This piece hangs a planter row unit on the tractor's toolbar and carries the front pivots of its two parallel arms. 400 are needed a year, for outdoor use in mud and dust.

Take the lower pivot axis and the middle plane as datum.
- Toolbar: vertical face 57 mm ahead; two M16 U-bolts, their four legs at 54 mm each side, 42 and 242 mm up.
- Arms: pivot axes at 0 and 205 mm up. The bush flanges need flat thrust faces 32.5 mm each side of the middle.
- Pins: 25 mm shoulder pins come in from both sides, each with a 17 mm pilot 6 mm long and an M16 thread, tightened to 160 N m.
- Arm eyes: 24 mm radius above, 29 mm below; they swing 17° each way.
- Load: the upper arm pushes forward with 4.5 kN and the lower pulls rearward with 5.3 kN.

Two cross barrels, a broad bolting face and the webs between them make one ductile iron sand casting, which saves welding and then straightening a frame. It parts on the middle plane with 1.5° of draft. Two cores open the centre and leave 7 mm cheeks.

Moments about the upper legs give (5.3 × 242 − 4.5 × 37) / 200 = 5.6 kN on the lower pair, or 2.8 kN a leg. Each leg sits 23 mm outside the cheek. On a 50 mm strip of the 12 mm face that bends at 2800 × 23 / (50 × 12² / 6) = 54 MPa, which the iron carries. Ribs 10 mm thick at 64 and 160 mm up tie the face to the cheeks.

The barrels have a 26 mm radius. Each end is machined flat, tapped M16 and counterbored 17 mm for the pilot, so the thread carries no shear. A gusseted tab stands on top; three 13.5 mm holes go through it and a fourth through the wall below.

The model, in CadQuery:

```python
"""Head bracket."""

import math

import cadquery as cq

DRAFT = 1.5
RIB_T = 10
COVE = 4
SIDES = (-1, 1)  # near, far
LINK_RISE = 205
BARREL_R = 26
BARREL_Y = 32.5
PIN_THREAD = 16
PIN_TAP = 31
PILOT_HOLE, PILOT_L = 17, 6  # the pilot of a pin takes its shear
PILOT_ROOM = PILOT_L + 1
HEAD_X, HEAD_Y, HEAD_TOP, HEAD_WALL = -57, 71, 279, 12
TAB_T, TAB_TOP, TAB_Y, GUSSET_Y, GUSSET_T = 14, 361, 59, 45, 8
WINDOW_Y, WEB_Y, HEAD_RIBS = 24, 31, (64, 160)
TOOLBAR_D, TOOLBAR_HOLES = 17.5, [(s * 54, z) for s in SIDES for z in (42, 242)]  # for M16 toolbar U-bolts, ISO 273 medium
TAB_D, TAB_HOLES = 13.5, [(-46, 343), (46, 343), (0, 305), (0, 259)]
WEB_HOLE_D, WEB_HOLES = 11, [(-11, z) for z in (76, 105, 134)]


def both_ways(half):
    """An outline mirrored about its first axis' zero."""
    return half + [(-p[0], *p[1:]) for p in reversed(half) if p[0]]


def outline(corners):
    """A polygon of corners (x, y) or, where rounded, (x, y, radius)."""
    face = cq.Face.makeFromWires(cq.Wire.makePolygon([cq.Vector(c[0], c[1], 0) for c in corners], close=True))
    for x, y, radius in (c for c in corners if len(c) > 2):
        corner = min(face.Vertices(), key=lambda v: (v.Center() - cq.Vector(x, y, 0)).Length)
        face = face.fillet2D(radius, [corner])
    return face.outerWire()


def slab(corners, half, edge=0):
    """A cast shape: drafted both ways from its parting plane, with rounded rims."""
    middle = outline(corners)
    rim = middle.offset2D(-half * math.tan(math.radians(DRAFT)), "intersection")[0]
    solid = cq.Solid.makeLoft([middle, rim.moved(cq.Location((0, 0, half)))])
    shape = cq.Workplane(obj=solid.moved(cq.Location((0, 0, 0), (1, 0, 0), 90)))
    if edge:
        shape = shape.faces("<Y").edges().fillet(edge)
    return shape.mirror("XZ", union=True)


def barrel(at, radius, half):
    """A cast boss across the middle, drafted toward both ends."""
    return (
        cq.Workplane("XZ")
        .center(*at)
        .circle(radius)
        .extrude(half, taper=DRAFT)
        .mirror("XZ", union=True)
    )


def rib(z, plan):
    """A level rib of a casting that is parted in the middle; plan is its half on the far side."""
    level = slab([(-100, z - RIB_T / 2), (150, z - RIB_T / 2), (150, z + RIB_T / 2), (-100, z + RIB_T / 2)], HEAD_Y)
    return level.intersect(
        cq.Workplane("XY", origin=(0, 0, z))
        .polyline(plan + [(x, -y) for x, y in reversed(plan)])
        .close()
        .extrude(RIB_T, both=True)
    )


def join(body, other):
    """The two shapes as one, with a cove along the seams where their faces meet."""
    old = cq.Compound.makeCompound(body.edges().vals() + other.edges().vals())

    def is_seam(edge):
        return old.distance(cq.Vertex.makeVertex(*edge.positionAt(0.5).toTuple())) > 1e-3

    return body.union(other).edges().filter(is_seam).fillet(COVE)


def pin_seats(at, half):
    """The two tapped and counterbored holes of a pivot, on one drilled bore."""
    x, z = at
    holes = cq.Workplane("XZ", origin=(x, 0, z)).circle(PIN_THREAD / 2 - 1).extrude(half, both=True)
    for s in SIDES:
        end = cq.Workplane("XZ", origin=(x, s * half, z))
        holes = holes.union(end.circle(PIN_THREAD / 2).extrude(s * PIN_TAP))
        holes = holes.union(end.circle(PILOT_HOLE / 2).extrude(s * PILOT_ROOM))
    return holes


def bracket_blank():
    face, back = HEAD_X - 5, HEAD_X + HEAD_WALL
    blank = join(
        slab([(face, HEAD_TOP), (face, 30), (-52, -10, 40), (-28, -29, 3), (-21, -24, 3), (back, -2, 30), (back, HEAD_TOP - HEAD_WALL, 5),
              (0, HEAD_TOP - HEAD_WALL), (0, HEAD_TOP)], HEAD_Y + 1),
        slab([(-TAB_T, HEAD_TOP - 5), (0, HEAD_TOP - 5), (0, TAB_TOP + 5), (-TAB_T, TAB_TOP + 5)], HEAD_Y + 1),
    )
    front_view = outline(both_ways([(0, -32), (46, -30), (HEAD_Y, 10, 40), (HEAD_Y, HEAD_TOP + 2), (TAB_Y, TAB_TOP - 2, 16), (0, TAB_TOP)]))
    blank = blank.intersect(cq.Workplane("YZ").placeSketch(cq.Sketch().face(front_view)).extrude(80, both=True))
    blank = join(blank, slab([(back - 5, HEAD_TOP - 5), (back - 5, 10), (-45, -8), (-26, -25), (0, 0), (0, HEAD_TOP - 5)], WEB_Y))
    blank = blank.union(slab([(HEAD_X + 3, HEAD_TOP - 3), (-TAB_T + 3, HEAD_TOP - 3), (-TAB_T + 3, HEAD_TOP + 47)], GUSSET_Y + GUSSET_T / 2, 1.5))
    for z in (0, LINK_RISE):
        blank = blank.union(barrel((0, z), BARREL_R, BARREL_Y))
    for z in HEAD_RIBS:
        blank = join(blank, rib(z, [(back - 5, HEAD_Y - 2), (-8, WEB_Y - 2)]))
    return blank.cut(cq.Workplane("YZ", origin=(HEAD_X, 0, 0)).rect(1000, 1000).extrude(-50))


def bracket_cores():
    """The lower window and the gap below it; the two pockets and the room between the gussets. Each runs out in prints."""
    front, print_x, back = HEAD_X - 40, HEAD_X - 8, 45
    lower = slab([(front, 166), (back, 166), (back, 31), (print_x, 31), (print_x, 14), (-42, 14, 6), (-BARREL_R - 2, -12, 20), (-12, -45), (front, -45)], WINDOW_Y, 3)
    upper = slab([(front, 178), (-28, 178, 6), (-28, 227, 6), (print_x, 227), (print_x, 237), (-TAB_T, 237, 6), (-TAB_T, HEAD_TOP + 10), (front, HEAD_TOP + 10)], WINDOW_Y, 3)
    upper = upper.union(slab([(front, HEAD_TOP), (-TAB_T, HEAD_TOP), (-TAB_T, HEAD_TOP + 55), (front, HEAD_TOP + 55)], GUSSET_Y - GUSSET_T / 2, 2.5))
    return [lower, upper]


bracket = bracket_blank()
for core in bracket_cores():
    bracket = bracket.cut(core)
for d, holes, depth in ((TOOLBAR_D, TOOLBAR_HOLES, HEAD_WALL + 2), (TAB_D, TAB_HOLES, -HEAD_X + 2)):
    bracket = bracket.cut(cq.Workplane("YZ", origin=(HEAD_X, 0, 0)).pushPoints(holes).circle(d / 2).extrude(depth))
bracket = bracket.cut(cq.Workplane("XZ").pushPoints(WEB_HOLES).circle(WEB_HOLE_D / 2).extrude(WEB_Y, both=True))
for z in (0, LINK_RISE):
    bracket = bracket.cut(pin_seats((0, z), BARREL_Y))

result = bracket
```
